- Holds a track roller under the aluminium carriage of a linear axis. Heights count from the roller's middle.
- Roller: 12 mm bore, inner ring 18 mm outside and 15.9 mm wide, kept on by a DIN 471 circlip.
- Carriage: underside of the deck 10 mm up, with a 20 mm H7 blind seat 13.5 mm deep. The roller pocket is 38.5 mm wide and open 14 mm below the roller's middle.
- An M6 cone-point screw with a 1.5 mm tip enters the seat from the side, 17.5 mm up. It is the only fastener.
- Worst standing load, at a rod 20.65 mm from the stud's axis: 3,100 N across and 930 N along the axis.
- 2,000 a year.

The roller hangs from one end, so bending decides the material. At the journal's shoulder, 7.95 mm above the roller's middle, the moment is at most 3,100 N x 7.95 mm + 930 N x 20.65 mm = 44 Nm. On a 12 mm journal that is 260 MPa, which 42CrMo4 carries. The stud is turned from bar.

The journal is 12.01 mm, for a light press in the roller. A 17 mm shoulder meets only the inner ring. Above it, a 25 mm collar bears on the deck round the seat.

The 19.98 mm shank has a groove with 45 degree flanks, set high enough that the cone screw touches the upper flank only. Tightening the screw pulls the stud up, seats the collar and locks it. The shank is 13.2 mm long, so it does not reach the bottom of the seat first. The lower end has a 5 mm hexagon socket and stays 2.5 mm inside the pocket.

CAD program (build123d, mm):

```python
"""Fixed stud."""

from math import radians, tan
from build123d import *

DRILL_POINT = 140
LEAD_IN = 0.3
CONE_TIP_D = 1.5
ROLLER_W = 15.9
DECK_Z = 10
STUD_GRUB_Z = 17.5
STUD_D, STUD_END, SHOULDER_D, COLLAR_D, COLLAR_T, SHANK_D, SHANK_H = 12.01, -11.5, 17, 25, 1.5, 19.98, 13.2
SHANK_NECK_D, SHANK_NECK_W, STUD_BITE = 14.6, 0.8, 1.8  # the cone screw's groove, and its bite on the flank
STUD_KEY, STUD_KEY_DEPTH = 5, 4.5
STUD_GROOVE_D, STUD_GROOVE_W = 11.5, 1.1  # for DIN 471 12
HANGING = (Align.CENTER, Align.CENTER, Align.MAX)


def outline(corners):
    """A face through corners (x, y) or (x, y, radius)."""
    area = sum(a[0] * b[1] - a[1] * b[0] for a, b in zip(corners, [*corners[1:], corners[0]]))
    with BuildSketch() as sketch:
        Polygon(*[c[:2] for c in corners[::1 if area > 0 else -1]], align=None)
        for radius in sorted({c[2] for c in corners if len(c) > 2}):
            spots = [Vector(c[:2]) for c in corners if c[2:] == (radius,)]
            fillet([v for v in sketch.vertices() if any((Vector(v) - s).length < 1e-6 for s in spots)], radius)
    return sketch.sketch.face()


def lathe_section(corners):
    """A half section (radius, z), to be revolved about Z."""
    return Plane.XZ * outline(corners)


def facing(origin, normal):
    """A place on a face, for holes that go in against its normal."""
    return Plane(origin, z_dir=normal).location


def point_length(d):
    return d / 2 / tan(radians(DRILL_POINT / 2))


def flat_hole(d, depth):
    Cylinder(d / 2, depth, align=HANGING, mode=Mode.SUBTRACT)


def drilled_hole(d, depth):
    flat_hole(d, depth)
    with Locations((0, 0, -depth)):
        Cone(0, d / 2, point_length(d), align=HANGING, mode=Mode.SUBTRACT)


def cone_groove(d, neck_d, neck_w, screw_z, bite):
    """A groove with 45 degree flanks, from below. A cone screw at screw_z bears on the upper flank only, and draws the pin upward."""
    flank, top = (d - neck_d) / 2, screw_z + CONE_TIP_D / 2 + bite
    return [(d / 2, top - 2 * flank - neck_w), (neck_d / 2, top - flank - neck_w), (neck_d / 2, top - flank), (d / 2, top)]


def shank_corners():
    """From the collar up. The cone screw in its groove draws the collar against the deck and locks the stud against turning."""
    r, top = SHANK_D / 2, DECK_Z + SHANK_H
    return [(r, DECK_Z), *cone_groove(SHANK_D, SHANK_NECK_D, SHANK_NECK_W, STUD_GRUB_Z, STUD_BITE), (r, top - LEAD_IN), (r - LEAD_IN, top)]


def journal_corners():
    """From the lower end to the collar, without the circlip's groove."""
    r, face, collar = STUD_D / 2, ROLLER_W / 2, DECK_Z - COLLAR_T
    return [(r - 0.5, STUD_END), (r, STUD_END + 0.5), (r, face), (SHOULDER_D / 2, face), (SHOULDER_D / 2, collar), (COLLAR_D / 2, collar), (COLLAR_D / 2, DECK_Z)]


offset = 0

with BuildPart() as part:
    revolve(lathe_section([(0, STUD_END), *journal_corners(), (0, DECK_Z)]))
    with BuildSketch(Plane.XY.offset(-ROLLER_W / 2)):
        Circle(STUD_D)
        Circle(STUD_GROOVE_D / 2, mode=Mode.SUBTRACT)
    extrude(amount=-STUD_GROOVE_W, mode=Mode.SUBTRACT)
    revolve(Pos(offset, 0) * lathe_section([(0, DECK_Z), *shank_corners(), (0, DECK_Z + SHANK_H)]), Axis((offset, 0, 0), (0, 0, 1)))
    with Locations(facing((0, 0, STUD_END), (0, 0, -1))):
        drilled_hole(STUD_KEY, STUD_KEY_DEPTH + 1.5)
    with BuildSketch(Plane.XY.offset(STUD_END)):
        RegularPolygon(STUD_KEY / 2, 6, major_radius=False)
    extrude(amount=STUD_KEY_DEPTH, mode=Mode.SUBTRACT)

result = part.part
```
